On a robot's chest, a round touch button 50 mm across sits in a glowing ring, and this part makes the glow and holds button and electronics together. Depths are measured back from the chest's surface. The 3 mm chest wall has a conical hole, 66 mm across at the surface, that narrows inward at 25 degrees to its axis. The button's flat back lies 2 mm deep. A circuit board 60 mm across has its front at 13 mm, with screw holes 16 mm to either side of the centre and blue lamps near its edge; on its middle stands a foam electrode, 14 mm across and 12 mm high when free, which must press against whatever lies under the button. A finger presses with 10 N. We need 1,500 a year.

Light has to pass through it and screws have to hold in it, so it is moulded in blue-tinted polycarbonate.

It is a dish. The outer wall is a 25 degree cone that centres itself in the chest's hole and is bonded there; a finger's push only seats it deeper. The visible ring runs from about 51 to 66 mm diameter and stands 0.8 mm proud. The floor is 2 mm thick, from 2 to 4 mm deep, and the button is bonded onto it.

The floor is closed, so the electrode senses through it. Between floor and board are 13 - 4 = 9 mm, which squeezes the 12 mm foam by a quarter and keeps it in touch.

A groove 2.4 mm deep in the back lets the lamps' light in close under the ring, with 2.4 mm of plastic left above it. Two bosses, 9 mm long, carry the board.

CAD program (build123d, mm):

```python
"""Chest ring. Light guide round the chest button; it carries the button and the chest board."""

import math
from build123d import *

BOSS_D, PILOT_D = 6.4, 2.4  # for thread-forming screws 2.9
RING_D, BUTTON_D, RING_SEAT = 66, 50, 25
CHEST_BOARD_BACK = 13
CHEST_SCREW = 16


def slope(angle):
    return math.tan(math.radians(angle))


def facing(at, way):
    """The plane at a point whose normal is that way."""
    return Plane(origin=at, z_dir=way, x_dir=(0, 1, 0) if abs(way[0]) > 0.5 else (1, 0, 0))


UP = (0, 0, 1)


def taper(plane, d, length, draft=0.5):
    """A drafted round that starts on the plane at diameter d and widens along its normal."""
    return Solid.make_cone(d / 2, d / 2 + length * slope(draft), length, plane)


def pilot(plane, depth, d=PILOT_D):
    """The cored hole of a screw boss whose end face is the plane."""
    return taper(plane, d, depth, -0.5)


seat = RING_D / 2 - 0.05
bosses = [facing((x, 0, -CHEST_BOARD_BACK), UP) for x in (-CHEST_SCREW, CHEST_SCREW)]
with BuildPart() as ring:
    with BuildSketch(Plane.XZ):
        Polygon((0, -4), (seat - 4 * slope(RING_SEAT), -4), (seat, 0), (seat - 0.1, 0.8), (BUTTON_D / 2 + 0.6, 0.8), (BUTTON_D / 2 + 0.45, -2), (0, -2), align=None)
    revolve(axis=Axis.Z)
    with BuildSketch(Plane.XZ):
        with Locations((BUTTON_D / 2 + 3.2, -4)):
            Trapezoid(3, 2.4, 80, align=(Align.CENTER, Align.MIN))  # the lamps shine into this groove
    revolve(axis=Axis.Z, mode=Mode.SUBTRACT)
    add([taper(boss, BOSS_D, CHEST_BOARD_BACK - 4) for boss in bosses])
    add([pilot(boss, CHEST_BOARD_BACK - 4) for boss in bosses], mode=Mode.SUBTRACT)

result = ring.part
```
